We need the bottom plate of the stand under a spray robot, 300 a year. Take the plate's centre as datum, x lengthwise.

A box of 4 mm walls is welded on top, 484 × 448 mm over its outer faces. Four levelling feet with M12 studs stand at x ±310, y ±176, and are clamped by a nut above and below the plate. Each foot has two floor anchors, 30 mm either side of its stud along y. They are drilled and tightened from above, through this plate, with tools up to 20 mm across.

Robot and stand weigh about 93 kg. When the arm jerks, a foot can see 1 kN up or down. The floor space is 800 × 550 mm. Powder dust settles on everything, and the stand gets wiped and blown clean.

The feet stand 68 mm outside the box's end walls, so the plate works as a short cantilever. I take 8 mm S235. If only 100 mm of width carries a foot, the stress at the wall is 1,000 × 68 / (100 × 8² / 6) = 64 MPa, well below yield.

The outline is 690 × 464 mm, which leaves 8 mm outside the long walls for a fillet weld. The middle carries nothing, so a 420 × 384 mm window takes out about 10 kg, half the plate. It stops 28 mm inside the walls all round.

Stud holes are 13 mm. The anchor holes are 22 mm, to let drill, anchor and socket through. A laser cuts the plate without tooling; only the stud holes are drilled to size in a jig. Outline, window and anchor holes get a 0.5 mm chamfer, because paint thins on a sharp edge. The plate is powder coated together with the welded stand.

CAD program (build123d, mm):

```python
"""Stand sole."""

from math import cos, radians, sin
from build123d import *

CLEARANCE = {3: 3.4, 4: 4.5, 5: 5.5, 6: 6.6, 8: 9, 12: 13}


def up(z, x=0, y=0):
    return Plane((x, y, z), (1, 0, 0), (0, 0, 1))


def polar(r, angle):
    return r * cos(radians(angle)), r * sin(radians(angle))


def circle_of(count, d, first=0):
    return tuple(polar(d / 2, first + 360 * k / count) for k in range(count))


def corners_of(wide, high):
    return tuple((i * wide / 2, j * high / 2) for i, j in ((1, 1), (-1, 1), (-1, -1), (1, -1)))


STAND_W = 456
SOLE_L, SOLE_T, SOLE_WINDOW = 690, 8, (420, 384)
EDGE_BREAK = 0.5
FEET = corners_of(620, 352)
ANCHOR_HOLES, ANCHOR_WAY = circle_of(2, 60, 90), 22  # in each foot; drill, anchor and socket pass through the sole
ANCHOR_POINTS = tuple((x + u, y + v) for x, y in FEET for u, v in ANCHOR_HOLES)
BELOW = (Align.CENTER, Align.CENTER, Align.MAX)
CUT = Mode.SUBTRACT


def places(plane, points):
    return [plane.location * Pos(*p) for p in points]


def rod(plane, d, depth, points=((0, 0),), mode=Mode.ADD):
    """Cylinders that reach from the plane down."""
    with Locations(*places(plane, points)):
        Cylinder(d / 2, depth, align=BELOW, mode=mode)


def drill(plane, d, depth, points=((0, 0),)):
    rod(plane, d, depth, points, CUT)


def slab(plane, size, radius, depth, mode=Mode.ADD):
    """A rounded rectangle that reaches from the plane down."""
    with BuildSketch(plane) as outline:
        RectangleRounded(*size, radius)
    extrude(outline.sketch, -depth, mode=mode)


with BuildPart() as part:
    slab(up(SOLE_T), (SOLE_L, STAND_W + 8), 10, SOLE_T)
    slab(up(SOLE_T), SOLE_WINDOW, 30, SOLE_T, CUT)
    drill(up(SOLE_T), ANCHOR_WAY, SOLE_T, ANCHOR_POINTS)
    chamfer(part.edges().filter_by(Plane.XY), EDGE_BREAK)
    drill(up(SOLE_T), CLEARANCE[12], SOLE_T, FEET)

result = part.part
```
